- 12,000 a year, one for each motor of a six-rotor drone.
- It holds twelve magnets round a stator and closes their magnetic circuit.
- Datum: its lower, open end, z up.
- Magnets: 16.06 mm outside, 6.6 mm long, 1.6 g in all. They are pushed in from below and glued, and must end up between z = 0.7 and 7.3 without a gauge.
- Cap: 17.7 mm across, its shoulder at z = 9.4. A 16.06 mm spigot reaches down to z = 8.4 and is glued.
- Fixed motor base: top at z = -0.7.
- Half a pole's flux, which the wall must carry, is estimated at 1.25 µWb per mm of length.
- Speed up to 23,300 rpm. Open to outdoor air, dry weather.

The wall must carry flux, which rules out aluminium. Free-cutting steel 11SMnPb30 carries it and turns quickly from tube. It is blackened against rust.

The outside follows the cap at 17.7 mm and the bore is 16.1 mm, so the wall is 0.8 mm. That puts 1.25/0.8 = 1.56 T in the steel, an estimate to be tested, but short of saturation. Strength hardly counts: at full speed the magnets load the wall with about 2 MPa.

A rib in the bore, 15.8 mm across and 0.8 mm long, starts at z = 7.3. The magnets stop on it, so their place needs no gauge. It ends at 8.1, 0.3 mm short of the cap's spigot, and the cap therefore seats on the ring's end face and not on the rib. Both mouths have 0.3 mm lead-ins. The 0.02 mm left round magnets and spigot is for glue.

CAD program (CadQuery, mm):

```python
"""Flux ring. Its lower, open end, the brief's z = 0, lies at z = 4.3 here."""

import cadquery as cq

BELL_D = 17.7
RING_BORE = 16.1
RING_Z = 4.3
RING_TOP = 13.7
MAGNET_Z = 5
MAGNET_L = 6.6
RING_NECK, RING_NECK_L = 15.8, 0.8  # a rib in the bore, on which the magnets stop; above it the cap's spigot enters
EDGE = 0.3  # lead-in chamfers


def ring_bore():
    """From the open end, past the magnets and their rib, to the mouth that takes the cap."""
    bore, neck, step = RING_BORE / 2, RING_NECK / 2, MAGNET_Z + MAGNET_L
    rib = [(bore, step), (neck, step), (neck, step + RING_NECK_L), (bore, step + RING_NECK_L)]
    return [(bore + EDGE, RING_Z), (bore, RING_Z + EDGE), *rib, (bore, RING_TOP - EDGE), (bore + EDGE, RING_TOP)]


profile = [*ring_bore(), (BELL_D / 2, RING_TOP), (BELL_D / 2, RING_Z)]

result = cq.Workplane("XZ").polyline(profile).close().revolve(360, (0, 0, 0), (0, 1, 0))
```
